At each end of a three-cell AAA holder, one contact leads the current from a cell to the outside.

Datum: the outer face of the holder's floor, height measured into the holder, in mm.
- A slot at the end wall, 0.42 thick and 10.27 wide, open at the top and through the floor. The end wall rises to at least 10.6 there.
- The contact goes in from below, with any spring already on it: a window through the floor, 6.6 wide about the cell axis, reaches 7.3 in front of the slot. Over the slot's whole width the floor's lower edge is cut back by 0.4, up to a height of 0.5, to clear a bend.
- Cell axis 6.4 high, 0.2 from the slot's middle towards the holder's.
- Plastic lips in front of the slot stop the cell's shoulder 1.2 from it. Plus caps may be only 0.8 long.
- In one of the two places a coil spring, 5 inside, is soldered on instead and needs centring.
- Outside, a sprung clip presses on the contact under the floor with 1.4 N, 6.5 from the end wall's inner face. Runners 0.8 high and 11.2 apart flank it.
- Up to 1.6 A.
- The holder is handled at every cell change.
- 400,000 a year.

The clip outside supplies the spring force, so this contact can be plain DC01 steel, 0.4 mm thick: cheap, stiff and easy to solder. It is embossed, blanked and bent once in a stamping tool, then nickel plated.

It is an L, 10.25 mm wide. The plate stands in the slot, and the leg runs 9.4 mm back under the floor, nearly 3 mm past the point where the clip presses. At 0.4 mm thick the leg lies below the tops of the 0.8 mm runners, so a flat piece of metal cannot bridge the two contacts.

With the cell's shoulder stopped by the lips, a 0.8 mm cap would not reach a flat plate. An embossed pip, 0.8 mm high and 3 mm across at its top, closes that gap. Its foot is 4.6 mm across and centres the 5 mm spring in the other place, so both ends use the same part.

Small barbs, 0.3 mm proud of each edge, bite into the slot and hold the contact.

Fingers can reach the leg's two free corners between the runners at every cell change, and square blanked corners could scratch them. These corners are therefore rounded to 1 mm; the rounding starts 1.9 mm past the point where the clip presses. The contact is blanked so that its burr lies on the pip's side, which is the inside of the bend: on the leg, the burr then faces the floor.

CAD program (CadQuery, mm):

```python
"""End contact. Its plate stands in the holder, and its leg lies under the floor.

x runs down from the plate's top edge, so the floor's outer face lies at x = 10.6; z runs from the end wall into the holder.
"""

import cadquery as cq

CELL_D = 10.3
CELL_PITCH = 11
CONTACT_T = 0.4
HOLDER_WALL = 1.2
PIP_D = 3
PIP_H = 0.8
CELL_AT = HOLDER_WALL + CELL_D / 2 + 0.05

LEG_END = 8.6
PLATE_TOP = 10.6
PLATE_EDGE = 16.3
PLATE_SPLIT = 0.6
BEND_R = 0.4
LEG_CORNER_R = 1

END_W = PLATE_EDGE - CELL_PITCH / 2 - PLATE_SPLIT + 0.05
BARB_H = 0.3
BARB_L = 1.2
END_BARB_AT = 7.2
END_X = END_W / 2 - PLATE_EDGE - 0.04
END_PIP = (PLATE_TOP - CELL_AT, -CELL_PITCH - END_X)


def pip(at, z):
    """An embossed cone on a cell's axis: it meets the cell's plus, or centres a spring."""
    return cq.Workplane(obj=cq.Solid.makeCone(PIP_D / 2 + PIP_H, PIP_D / 2, PIP_H, cq.Vector(*at, z), cq.Vector(0, 0, 1)))


def end_barb(side):
    return [(END_BARB_AT, side * END_W / 2), (END_BARB_AT + BARB_L, side * (END_W / 2 + BARB_H)), (END_BARB_AT + BARB_L, side * END_W / 2)]


part = (
    cq.Workplane("XZ")
    .lineTo(PLATE_TOP - BEND_R, 0)
    .tangentArcPoint((BEND_R + CONTACT_T, BEND_R + CONTACT_T))
    .line(0, LEG_END)
    .line(-CONTACT_T, 0)
    .line(0, -LEG_END)
    .tangentArcPoint((-BEND_R, -BEND_R))
    .lineTo(0, CONTACT_T)
    .close()
    .extrude(END_W / 2, both=True)
)
for side in (-1, 1):
    part = part.union(cq.Workplane("XY").polyline(end_barb(side)).close().extrude(CONTACT_T))
part = part.union(pip(END_PIP, CONTACT_T)).cut(pip(END_PIP, 0))
part = part.edges("|X and >Z").fillet(LEG_CORNER_R)  # fingers reach the leg's free corners; the burr lies on the pip's side

result = part
```
